- Helps the tail of an indoor robot over door sills up to 12 mm high, forwards and in reverse.
- Datum: the floor, midway between two caster swivels.
- Casters: 75 mm wheels with 24 mm trail, swivels 70 mm to each side. They can be relied on to climb a 6 mm step, but no more.
- Above: a steel plate, underside at 32 mm, with 4.5 mm holes on the centre line 48 mm ahead of the datum and 29 mm behind it.
- The swinging casters leave a space 16 mm wide.
- Load: 80 N down on the sill's edge. The drives can push with 48 N.
- Carpet, tile and metal edges; dust.
- One per robot, 2,000 a year.

The casters manage the last 6 mm, so the skid's lowest face stands 6 mm above the floor and lifts the tail over everything higher. A flat there, with 30 mm radii at its ends, holds the tail up while the casters meet the edge.

Ramps of 14° lead to it from both ends. With acetal's friction of about 0.2 (11°), the push is 80 x tan(14° + 11°) = 37 N, within the 48 N available. The front ramp starts at 23 mm and the rear one at 18 mm, both above the tallest sill.

The whole form is a side profile, 132 mm long, so it is cut by laser from 8 mm acetal sheet. That leaves 4 mm on each side in the 16 mm space. Two M4 threads, 11 mm deep, are tapped into the top edge in a jig.

The part in build123d (millimetres):

```python
"""Sill skid, drawn lying on its side: x runs backward from the swivels (y in the sizes below), y runs up from the floor (z in the sizes below), and z runs across the sheet, with the datum at z = 4."""

import math
from build123d import *

CHASSIS_Z = 32
SKID, SKID_T, SKID_SCREW_Y, SKID_TAP = [(-76, 23), (-8, 6), (8, 6), (56, 18)], 8, (-48, 29), (4, 11, 13)  # y from the castors' swivels, z from the floor


def facing(at, way, across=None):
    """The place at a point whose z axis points along way."""
    way = Vector(way).normalized()
    across = Vector(across or ((1, 0, 0) if abs(way.X) < 0.7 else (0, 1, 0)))
    return Plane(at, x_dir=across - way * across.dot(way), z_dir=way).location


def pin(place, d, z0, z1, draft=0.0):
    """A round boss or hole along a place's z axis: d across at z0, and wider toward z1 by its draft."""
    plane, length = Plane((0, 0, z0), x_dir=(1, 0, 0), z_dir=(0, 0, z1 - z0)), abs(z1 - z0)
    if not draft:
        return place * Solid.make_cylinder(d / 2, length, plane)
    return place * Solid.make_cone(d / 2, d / 2 + length * math.tan(math.radians(draft)), length, plane)


def from_back(x, y, z):
    return facing((x, y, z), (0, 1, 0), (-1, 0, 0))


def skid_holes():
    return [from_back(y, CHASSIS_Z, SKID_T / 2) for y in SKID_SCREW_Y]


def tapped_hole(place, d, depth, drilled):
    return pin(place, d, 0, -depth) + pin(place, {3: 2.5, 4: 3.3, 5: 4.2, 6: 5}[d], 0, -drilled)


with BuildPart() as skid:
    with BuildSketch():
        Polygon((SKID[0][0], CHASSIS_Z), *SKID, (SKID[-1][0], CHASSIS_Z), align=None)
        fillet(vertices().group_by(Axis.Y)[0], 30)
        fillet(vertices().group_by(Axis.X)[0] + vertices().group_by(Axis.X)[-1], 3)
    extrude(amount=SKID_T)
    add([tapped_hole(p, *SKID_TAP) for p in skid_holes()], mode=Mode.SUBTRACT)

result = skid.part
```
